The brush frame of a robot vacuum swings on two plastic stubs, each lying in an open half-round saddle. A small clamp must keep each stub down. Origin: the clamp screw's axis, at the top of its boss.

- The stub is 4.4 mm across. Its axis is level with the boss's top and 8 mm from the screw.
- The saddle's edge is 3 mm wide, flush with the boss, and reaches 5.5 mm beyond the stub's axis.
- To one side, the frame's arm begins 1.8 mm from the saddle's middle. It reaches to 4.5 mm from the screw's axis.
- The screw is 2.2 mm.
- The frame swings 7.5 degrees, in dust, without grease. A jammed brush can pull one stub up with 10 N.

Needed: 100,000 a year, two per robot.

The clamp is a bearing cap that runs dry, so it is acetal, which slides well on other plastics. It is moulded, parted at its flat foot.

A half-round groove of 4.6 mm completes the saddle and gives the stub 0.2 mm of play. The arch over it is 1.9 mm thick.

The frame's arm sets the width. Beside it the clamp is only 3.4 mm wide, which leaves 0.1 mm. Round the screw, where the arm has ended, it widens to a pad of 7 by 6 mm.

At the edge of that pad, 4.5 mm from the stub, 10 N bends the 2 mm foot with 45 N mm, or about 20 MPa. The weakest section is across the screw's hole, where 3.6 mm of width is left: 80 N mm gives 33 MPa there, about half of what acetal bears. A short toe beyond the stub rests on the saddle's far side.

CAD program (build123d, mm):

```python
"""Pivot clamp."""

import math
from build123d import *

THIN = 2.0
DRAFT = 0.6
PLAY = 0.2  # running clearance between mouldings
BIG, SMALL = 2.9, 2.2  # thread-forming screws
CLEAR = {BIG: 3.2, SMALL: 2.4}
FRAME_X = 12
CLAMP_X = 20
STUB = 4.4


def tan(angle):
    return math.tan(math.radians(angle))


def polygon(points, radius=0):
    """A face through the points, facing +z; a third number is that corner's own radius."""
    if sum(a[0] * b[1] - b[0] * a[1] for a, b in zip(points, [*points[1:], points[0]])) < 0:
        points = points[::-1]
    face = Face(Wire.make_polygon([p[:2] for p in points]))
    for p in points:
        if r := p[2] if len(p) > 2 else radius:
            face = face.fillet_2d(r, [face.vertices().sort_by_distance((*p[:2], 0))[0]])
    return face


def rect(xs, ys, radius=0, grow=0):
    (x0, x1), (y0, y1) = sorted(xs), sorted(ys)
    return polygon([(x0 - grow, y0 - grow), (x1 + grow, y0 - grow), (x1 + grow, y1 + grow), (x0 - grow, y1 + grow)], radius and radius + grow)


def about(middle, half):
    return middle - half, middle + half


def disc(d, at=(0, 0)):
    return Face(Wire.make_circle(d / 2, Plane((*at, 0))))


def prism(face, z0, z1, draft=DRAFT):
    """The face at z0, extruded to z1, narrowing by the draft (widening, if that is negative)."""
    way = (0, 0, 1 if z1 > z0 else -1)
    solid = Solid.extrude(face.face().moved(Pos(0, 0, z0)), (0, 0, z1 - z0))
    if not draft:
        return solid
    return solid.draft([f for f in solid.faces() if abs(f.normal_at().Z) < 0.5], Plane((0, 0, z0), z_dir=way), draft)


def rod(at, d, z0, z1, draft=0):
    """A round pin or hole of diameter d at z0."""
    plane, length = Plane((*at, z0), x_dir=(1, 0, 0), z_dir=(0, 0, z1 - z0)), abs(z1 - z0)
    return Solid.make_cone(d / 2, d / 2 - length * tan(draft), length, plane) if draft else Solid.make_cylinder(d / 2, length, plane)


def across(face, y0, y1, draft=0):
    """A face drawn in x and z, extruded from y0 to y1."""
    return Plane.XZ * prism(face, -y0, -y1, draft)


def cut(*solids):
    add(list(solids), mode=Mode.SUBTRACT)


with BuildPart() as p:
    add([prism(rect((FRAME_X - CLAMP_X - 5, 3.5), about(0, 1.7)), 0, THIN, 0), rod((0, 0), 3.4 + 0.01, 0, THIN), prism(rect((-3.5, 3.5), about(0, 3), 1.5), 0, THIN, 0)])
    add(across(disc(STUB + 4, (FRAME_X - CLAMP_X, 0)), -2, 2) & prism(rect((-20, 0), about(0, 1.7)), 0, 5))
    cut(across(disc(STUB + PLAY, (FRAME_X - CLAMP_X, 0)), -4, 4), rod((0, 0), CLEAR[SMALL], 0, THIN))

result = p.part
```
